- Clamps a drone's payload to a rail, and frees it by hand so that the rail can be pulled out lengthwise.
- Datum: the rail's axis; z up, x outward from the craft.
- Rail: 12 mm tube, thin-walled. It must slide freely when released and sit without play when clamped.
- Payload plate: 2 mm thick, top face at z = -22, with two M3 screws from below at x = ±6.6 that reach 4 mm above it.
- Thumb screw: M3 x 12 with a 6 mm collar under its head, worked from the outer side.
- A rail support stands 10 mm away along the rail, between centres. It is 8 mm thick, and its rubber lip stands out 2 mm.
- Load: about 18 N at 3 g, a quarter of a 2.5 kg payload.
- 240 a year; dust and dew.

A clamp that closes on a tube must spring open again each time, so I choose 7075 for its high yield and mill the whole section from one side, 8 mm thick. That fills the room up to the support's rubber lip.

The ring is 19 mm outside with a bore of 12.1 mm, so the loose rail slides with 0.1 mm of play. A slit 1.5 mm wide runs down from the bore. Cut straight through to the feet, it would end at the payload plate, whose screws would hold both halves apart. So it turns outward at z = -12.5, below the thumb screw. That leaves a free jaw, which the screw pulls in at z = -9.

The screw's collar sits in a 6.5 mm recess, and the thread is in the fixed side. Two legs spread to a foot 20.4 mm wide, with threads 4.8 mm deep for the plate's screws. A window between the legs saves weight.

CAD program (FreeCAD, mm):

```python
"""Rail hanger. Its thumb screw draws the slit shut"""

import math

import FreeCAD as App
import Part
from FreeCAD import Vector

M3_CLEAR = 3.4
PITCH = {3: 0.5, 4: 0.7}
PLATE_T = 2
RAIL_D = 12
RAIL_Z = 249
RAIL_CLAMP_T = 8
HANGER_D, HANGER_BORE, HANGER_SCREW_X, HANGER_WINDOW, HANGER_WINDOW_H, PINCH_Z, PINCH_SEAT = 19, RAIL_D + 0.1, 6.6, 6.4, 8, -9, 6
HANGER_SLIT, SLIT_X, SLIT_Z, SLIT_BEND = 1.5, 2.5, -12.5, 2
DAMPER_PLATE_Z = 225
X, Y, Z = Vector(1, 0, 0), Vector(0, 1, 0), Vector(0, 0, 1)


def fillet_at(shape, x, z, radius):
    """Round the edge that runs along y through (x, z)."""
    edges = [e for e in shape.Edges if e.CenterOfMass.distanceToPoint(Vector(x, 0, z)) < 0.001]
    return shape.makeFillet(radius, edges)


def outline(points):
    """A clamp-thick solid through (x, z) or (x, z, corner radius)."""
    corners = [Vector(p[0], -RAIL_CLAMP_T / 2, p[1]) for p in points]
    solid = Part.Face(Part.makePolygon(corners + corners[:1])).extrude(Y * RAIL_CLAMP_T)
    for x, z, radius in (p for p in points if len(p) > 2):
        solid = fillet_at(solid, x, z, radius)
    return solid


def mirrored_upright(half):
    """A whole outline from its half on one side of the z axis."""
    return half + [(-p[0], *p[1:]) for p in reversed(half)]


def disc(diameter):
    """A clamp-thick cylinder around the rail axis."""
    cylinder = Part.makeCylinder(diameter / 2, RAIL_CLAMP_T, Vector(0, -RAIL_CLAMP_T / 2, 0), Y)
    # The seam points down into the slit, which keeps the round faces whole
    return cylinder.rotated(Vector(0, 0, 0), Y, 65)


def drilled_depth(size, depth):
    return depth + 4 * PITCH[size]


def tapped(size, depth, spot, direction):
    """The cutters of a blind metric thread from a spot into the part."""
    return [
        Part.makeCylinder(size / 2, depth, spot, direction),
        Part.makeCylinder((size - PITCH[size]) / 2, drilled_depth(size, depth), spot, direction),
    ]


def clamp_screws(spots, reach):
    return [(x + side * reach, y) for x, y in spots for side in (1, -1)]


RAIL_HANGER_H = RAIL_Z - DAMPER_PLATE_Z - PLATE_T
HANGER_THREAD = 4.8


def rail_hanger_body():
    """A ring on two bowed legs, without its bore and slit."""
    leg_x = 6.5
    legs = mirrored_upright([(leg_x, 0), (leg_x, -10.5, 5), (10.2, -15, 6), (10.2, -RAIL_HANGER_H, 1)])
    body = disc(HANGER_D).fuse(outline(legs)).removeSplitter()
    neck_z = -math.sqrt((HANGER_D / 2) ** 2 - leg_x ** 2)
    for x in (leg_x, -leg_x):
        body = fillet_at(body, x, neck_z, 2.2)

    # Window between the legs, open at the bottom
    r = HANGER_WINDOW / 2
    y = -RAIL_CLAMP_T / 2
    top = -RAIL_HANGER_H + HANGER_WINDOW_H
    bottom = -RAIL_HANGER_H - HANGER_WINDOW_H
    left, right = Vector(-r, y, top - r), Vector(r, y, top - r)
    arch = Part.Arc(left, Vector(0, y, top), right).toShape()
    sides = Part.makePolygon([right, Vector(r, y, bottom), Vector(-r, y, bottom), left])
    window = Part.Face(Part.Wire([arch] + sides.Edges)).extrude(Y * RAIL_CLAMP_T)
    return body.cut(window)


part = rail_hanger_body()
part = part.cut(disc(HANGER_BORE))

w = HANGER_SLIT / 2
slit = outline([
    (SLIT_X - w, 0),
    (SLIT_X - w, SLIT_Z - w, SLIT_BEND + w),
    (HANGER_D, SLIT_Z - w),
    (HANGER_D, SLIT_Z + w),
    (SLIT_X + w, SLIT_Z + w, SLIT_BEND - w),
    (SLIT_X + w, 0),
])
part = part.cut(slit)

# Thumb screw: seat, clearance up to the slit, thread beyond it
part = part.cut(Part.makeCylinder(6.5 / 2, HANGER_D / 2 - PINCH_SEAT, Vector(HANGER_D / 2, 0, PINCH_Z), -X))
part = part.cut(Part.makeCylinder(M3_CLEAR / 2, HANGER_D / 2 - SLIT_X, Vector(SLIT_X, 0, PINCH_Z), X))
part = part.cut(Part.makeCylinder(3 / 2, HANGER_D, Vector(-HANGER_D / 2, 0, PINCH_Z), X))

for spot in clamp_screws([(0, 0)], HANGER_SCREW_X):
    for cutter in tapped(3, HANGER_THREAD, Vector(*spot, -RAIL_HANGER_H), Z):
        part = part.cut(cutter)

result = part
Part.show(result)
```
